The rear of each foot of a shuffling toy rests on a free roller; with two feet, 200,000 rollers are needed a year. It turns without grease on a 2 mm steel pin whose axis is 7 mm above the floor, between bosses 13.5 mm apart. It comes down through an opening in the sole, 12.6 mm long and 14.6 mm wide, whose upper edge is 3.2 mm above the floor. The toy weighs 435 g and walks on tables and hard floors at a few centimetres a second. If a child leans on its head with 50 N, two of its four rollers may carry everything, 27 N each. The roller should stay upright on its pin and leave no marks.

The pin's height sets a diameter of 14 mm. A solid roller of that size would have nearly 6 mm of plastic round the bore; it would cool slowly and sink out of round. I therefore make it a wheel: a hub, a thin web in the middle, and a rim.

The hub's wall is 1.2 mm, the web 1.6 mm and the rim about 1.6 mm, so all of it cools at a similar pace. The web lies in the middle plane, where the mould parts, and both sides are alike. It can go on the pin either way round.

The hub is 13 mm long, which leaves 0.5 mm between the bosses and keeps the wheel upright. At 27 N the pin's pressure is 27/(2 × 13) = 1 MPa. Acetal bears that and runs dry on steel. The bore is 2.2 mm.

The rim is 10 mm wide. Its tread falls by 0.05 mm from the middle to each bevel, as draft for the mould, so on a hard table it rests on a narrow strip in the middle, in line with the web; the full width spreads the load only where the surface gives. Its edges are bevelled by about 0.5 mm so that they neither scratch nor catch in the sole's opening.

The model, in CadQuery:

```python
"""Heel roller. The pin's axis is x, and the origin is the roller's middle, 7 mm above the floor."""

import cadquery as cq

AXLE_D = 2
ROLLER_D = 14
ROLLER_L = 13


def make_heel_roller():
    r, w, hub = ROLLER_D / 2, 5, AXLE_D / 2 + 1.3
    half = [
        (ROLLER_L / 2, AXLE_D / 2 + 0.1),
        (ROLLER_L / 2, hub),
        (0.8, hub + 0.1),
        (0.8, r - 1.7),
        (w, r - 1.6),
        (w, r - 0.5),
        (w - 0.5, r - 0.05),
    ]
    points = half + [(0, r)] + [(-x, y) for x, y in half[::-1]]
    return cq.Workplane("XY").polyline(points).close().revolve(360, (0, 0, 0), (1, 0, 0))


result = make_heel_roller()
```
